A caliper's user rolls this piece with the thumb to creep the head along the beam, and it should slip once the jaws meet the work at about 5 N. Its axis stands 5 mm from the edge of the hardened beam, which is 3.5 mm thick, and turns in an open slot 3.2 mm wide in a plastic support 2.9 mm thick, centred on the beam's thickness and reaching 3.6 mm from the axis on the thumb's side; the thumb's pressure can push the piece toward the beam. The head's cover begins 6.5 mm in front of the axis and the bench lies 3.55 mm below the beam's mid-plane. Yearly need: 100,000, for oily hands.

A plain wheel on the beam's edge would grip only with the thumb's force times friction. Two discs that straddle the edge do better. Their inner faces are coned by 0.3 mm per millimetre of radius and wedge on the 3.5 mm beam at 5 mm radius. Thumb force then acts through the cone with about 3.5 times the grip, and one turn moves the head 31 mm.

The discs are 11 mm across, which clears the cover and lets them stand out past the support. Between them a 3 mm neck turns in the slot, and the 3.2 mm gap straddles the 2.9 mm support. Overall width is 7 mm, just clear of the bench.

I turn it from straight-serrated brass bar, so its 48 serrations, 0.2 mm deep, need no separate operation. Nickel plating resists sweat.

The part in FreeCAD (millimetres):

```python
"""Thumb roller. Two serrated discs on a neck; their coned inner faces wedge on the beam's edge."""

import math

import FreeCAD as App
import Part
from FreeCAD import Vector

ROLLER_D = 11
ROLLER_T = 7
ROLLER_CHAMFER = 0.25
SERRATIONS, SERRATION_DEPTH = 48, 0.2
ROLLER_NECK, ROLLER_GAP, ROLLER_MOUTH, ROLLER_CONE = 3, 3.2, 3.8, 1


def turned(profile):
    """A solid of revolution about Z from (radius, z) points that start and end on the axis."""
    points = [Vector(x, 0, h) for x, h in profile]
    face = Part.Face(Part.makePolygon(points + points[:1]))
    return face.revolve(Vector(0, 0, 0), Vector(0, 0, 1), 360)


def ribbed_circle(d, count, rib):
    """The section of a ribbed rod; rib lists (part of a pitch, depth) for one rib."""
    points = []
    for i in range(count):
        for part, depth in rib:
            radius, angle = d / 2 - depth, math.radians((i + part) * 360 / count)
            points.append(Vector(radius * math.cos(angle), radius * math.sin(angle), 0))
    return Part.Face(Part.makePolygon(points + points[:1]))


SERRATED_ROD = ribbed_circle(ROLLER_D, SERRATIONS, ((0, 0), (0.3, 0), (0.65, SERRATION_DEPTH)))

r, z, c = ROLLER_D / 2, ROLLER_T / 2, ROLLER_CHAMFER
disc = [
    (ROLLER_NECK / 2, ROLLER_GAP / 2),
    (r - ROLLER_CONE, ROLLER_GAP / 2),
    (r + ROLLER_CONE, ROLLER_MOUTH - ROLLER_GAP / 2),
    (r + 1 - c, z - 1),
    (r - c, z),
    (0, z),
]
rod = SERRATED_ROD.translated(Vector(0, 0, -z)).extrude(Vector(0, 0, ROLLER_T))
roller = rod.common(turned([(x, -h) for x, h in disc[::-1]] + disc))

result = roller
Part.show(result)
```
